A moulded cover, a rounded square 76 mm across, sits in a well on a robot's joint and hides three screws, whose 5.7 mm heads stand at 31 mm from the centre, one of them straight toward a flat side. The cover's skirt is 1.7 mm thick at its foot, except at one notch for a blade, where it steps in and its wall lies 1.4 to 2.4 mm inside the outline; 0.8 mm is left between foot and floor. Something there must hold the cover, seal it against splashes and let go when it is prised up. 6,000 of these pieces are needed a year, four for each robot.

Clips would need undercuts in the cover and still wouldn't seal. Double-sided foam tape holds and seals in one piece, and it tears when a blade lifts the cover. A fresh one then goes in.

I cut it as one closed ring to the cover's own outline, 76 mm across and 0.8 mm thick, the height left under the skirt. Strips would leave joints for water at the corners.

The width comes from the notch. A ring as wide as the skirt, 1.7 mm, would miss most of the stepped-in wall there and leak. At 3.1 mm it runs 0.7 mm past that wall, so the seal goes on behind the notch. Much more isn't possible: the nearest screw head reaches 33.85 mm from the centre and the ring's inner edge lies at 34.9 mm, so 1 mm is left.

The part in FreeCAD (millimetres):

```python
"""Large dish tape."""

import math

import FreeCAD as App
import Part
from FreeCAD import Vector

TAPE_T, TAPE_W = 0.8, 3.1  # double-sided foam tape, which holds and seals each dish
DISH_N = 2.9  # fullness of the rounded square in each cap


class Large:
    """J1 to J3. z runs from the barrel's mouth toward the cap, x along the branch."""

    dish_half = 38


def rounded_square(z, half, fullness):
    """A level face between a circle (fullness 2) and a square."""
    points = []
    for k in range(48):
        c, s = -math.cos(k * math.tau / 48), -math.sin(k * math.tau / 48)
        r = half / (abs(c) ** fullness + abs(s) ** fullness) ** (1 / fullness)
        points.append(Vector(r * c, r * s, z))
    curve = Part.BSplineCurve()
    curve.interpolate(Points=points, PeriodicFlag=True, Parameters=[float(k) for k in range(49)])
    return Part.Face(Part.Wire([curve.toShape()]))


def tape_outlines(j):
    return [rounded_square(0, j.dish_half - inset, DISH_N) for inset in (0, TAPE_W)]


j = Large

outer, inner = tape_outlines(j)
tape = outer.extrude(Vector(0, 0, TAPE_T)).cut(inner.extrude(Vector(0, 0, TAPE_T)))

result = tape
Part.show(result)
```
